The deck closes the base of a benchtop glue robot and carries two table axes, each moving 16 kg, of which 10 kg is payload. Measured from the middle of its front edge, it rests on side rails whose tops lie from x = ±292 to ±316 mm and run 551 mm back, and two cross bars, 12 mm wide and 30 mm deep, are screwed under it at y = 153 and 393. Each axis runs along x = ±122.5, with a belt 3 mm above the deck; its guide strips take M3 screws every 50 mm, 26 mm to either side, a motor hangs at y = 480 (pilot 38.1 mm, four M4 on a 47.14 mm square), and a belt idler at y = 105 needs about 5 mm of adjustment each way on a T-nut for a 6 mm slot. Each axis also has two end stops, at y = 62 and 524, each on two M4 screws 48 mm apart, a bracket over the motor's pulley on two M4 screws 11 mm apart at y = 507, and the end of a drag chain on two M3 screws 10 mm apart at x = ±209, y = 202. Leads and air tubes come up through it, glue may drip on it, and 300 are needed a year.

Stiffness between the rails sets the thickness. With 10 kg on each axis, an 8 mm aluminium plate alone sags about 0.4 mm more over the 598 mm between its screw lines; with the two bars it is 0.13 mm. Steel would do better but weigh 22 kg instead of 7.5.

8 mm also gives the M4 screws for motors and stops at least 6.5 mm of thread, so these need no nuts below. The outline and large openings are laser-cut; the router then makes the countersinks and the 38.2 mm motor seats, and the threads are cut in a jig.

Rail and bar screws are countersunk because some lie inside the belt loops, where little height is free. The idler slots, 24 x 6.2 mm, run along the travel. Dowel holes place one guide strip of each axis and both side rails, so they go back in line after a repair. Holes of 13 and 14 mm take sealing grommets for leads and tubes.

CAD program (CadQuery, mm):

```python
"""Deck. x and y are the base's: y = 0 lies 47 mm in front of the deck's front edge. z = 0 is the underside."""

import cadquery as cq

Y_TRAVEL = 300
Y_TO_HOME = 25  # from where the tables stand, forward to their home switches
DOWEL_HOLE = 5.98
DOWEL_SLIP = 6.02
BASE_HALF = 316
BASE_FRONT, BASE_BACK = 47, 598
DECK_T = 8
DECK_SCREWS = [(x, y) for x in (-299, 299) for y in (75, 200, 322, 445, 570)]
DECK_DOWELS = [(x, y) for x in (-299, 299) for y in (137, 507)]
BAR_Y = [200, 440]
BAR_SCREW_X = [-260, -122.5, 0, 122.5, 260]
Y_BELT_L = 810
Y_IDLER_FROM_STOP = 34
BELT_TEETH = 20
BELT_PITCH = 3
NEMA23_SQUARE = 47.14
NEMA23_PILOT = 38.2
MGN12 = dict(w=12, h=8, pitch=25, block_w=27, block_l=34.7, top=13, lift=3, holes=(15, 20))
OUTRIGGER_SCREWS = [(27, y) for y in (-5.5, 5.5)]
IDLER_SLOT = (24, 6.2)
END_GAP = 22
BLADE_Y = -1
SENSOR_LEAD = (1.5, 12, -9.5)
WIRE_HOLE_D, WIRE_HOLE_Y = 13, BLADE_Y + SENSOR_LEAD[1]  # passes a three-pole XH plug
STOP_SCREWS = 48
STOP_SCREW_BACK = 9
Y_CENTRE = 122.5
Y_MIDDLE = 320
Y_RAILS = 26
Y_POSE = -105
Y_BED_HOLES = list(range(-225, 226, 2 * MGN12["pitch"]))
BED_DOWELS = [(x, 49) for x in (-212.5, 212.5)]
SADDLE_L = 100
Y_STOP = Y_POSE - Y_TO_HOME - SADDLE_L / 2 - END_GAP
Y_REAR_STOP = Y_STOP + Y_TRAVEL + SADDLE_L + 2 * END_GAP
Y_STOP_SCREWS = [Y_STOP - STOP_SCREW_BACK, Y_REAR_STOP + STOP_SCREW_BACK]
Y_IDLER = Y_STOP + Y_IDLER_FROM_STOP
Y_PULLEY = Y_IDLER + (Y_BELT_L - BELT_TEETH * BELT_PITCH) / 2
Y_WIRE_HOLE = Y_STOP + SENSOR_LEAD[0]
Y_CHAIN, Y_CHAIN_BEND, Y_CHAIN_X = (21, 15, 28, 20, 180, 20), 62, 209
CHAIN_END_HOLE = 7
TUBE_HOLE_Y = 300
TUBE_HOLE_D = 14
CLEAR = {3: 3.4, 4: 4.5, 5: 5.5, 6: 6.6, 8: 9}
SIDES = (-1, 1)


def square(side, x=0, y=0):
    return [(x + a * side / 2, y + b * side / 2) for a in SIDES for b in SIDES]


def shifted(points, by):
    return [(x + by[0], y + by[1]) for x, y in points]


def countersunk(body, points, m):
    """For ISO 10642 heads."""
    return body.pushPoints(points).cskHole(CLEAR[m], 2 * 1.12 * m, 90)


Y_CHAIN_HOLES = [-5, 5]
Y_CHAIN_FIXED = Y_CHAIN_BEND + Y_CHAIN[4]


def y_point(side, along, across):
    """From a Y axis' own frame to the base's."""
    return side * Y_CENTRE - across, Y_MIDDLE + along


deck = (
    cq.Workplane("XY")
    .moveTo(0, (BASE_FRONT + BASE_BACK) / 2)
    .rect(2 * BASE_HALF, BASE_BACK - BASE_FRONT)
    .pushPoints([y_point(side, Y_PULLEY, 0) for side in SIDES])
    .circle(NEMA23_PILOT / 2)
    .pushPoints([y_point(side, Y_IDLER, 0) for side in SIDES])
    .slot2D(*IDLER_SLOT, 90)
    .pushPoints([(side * Y_CHAIN_X, TUBE_HOLE_Y) for side in SIDES])
    .circle(TUBE_HOLE_D / 2)
    .extrude(DECK_T)
    .faces(">Z")
    .workplane(origin=(0, 0, DECK_T))
)
for side in SIDES:
    large = [(s, a * STOP_SCREWS / 2) for s in Y_STOP_SCREWS for a in SIDES] + square(NEMA23_SQUARE, Y_PULLEY) + shifted(OUTRIGGER_SCREWS, (Y_PULLEY, 0))
    for points, d in (([(s, a * Y_RAILS) for s in Y_BED_HOLES for a in SIDES], 3), (large, 4), (BED_DOWELS, DOWEL_HOLE),
                      ([(Y_WIRE_HOLE, WIRE_HOLE_Y)], WIRE_HOLE_D)):
        deck = deck.pushPoints([y_point(side, *p) for p in points]).hole(d)
    deck = deck.pushPoints([(side * Y_CHAIN_X + x, Y_CHAIN_FIXED + CHAIN_END_HOLE) for x in Y_CHAIN_HOLES]).hole(3)
deck = deck.pushPoints(DECK_DOWELS).hole(DOWEL_SLIP)
deck = countersunk(deck, DECK_SCREWS + [(x, y) for x in BAR_SCREW_X for y in BAR_Y], 5)

result = deck
```
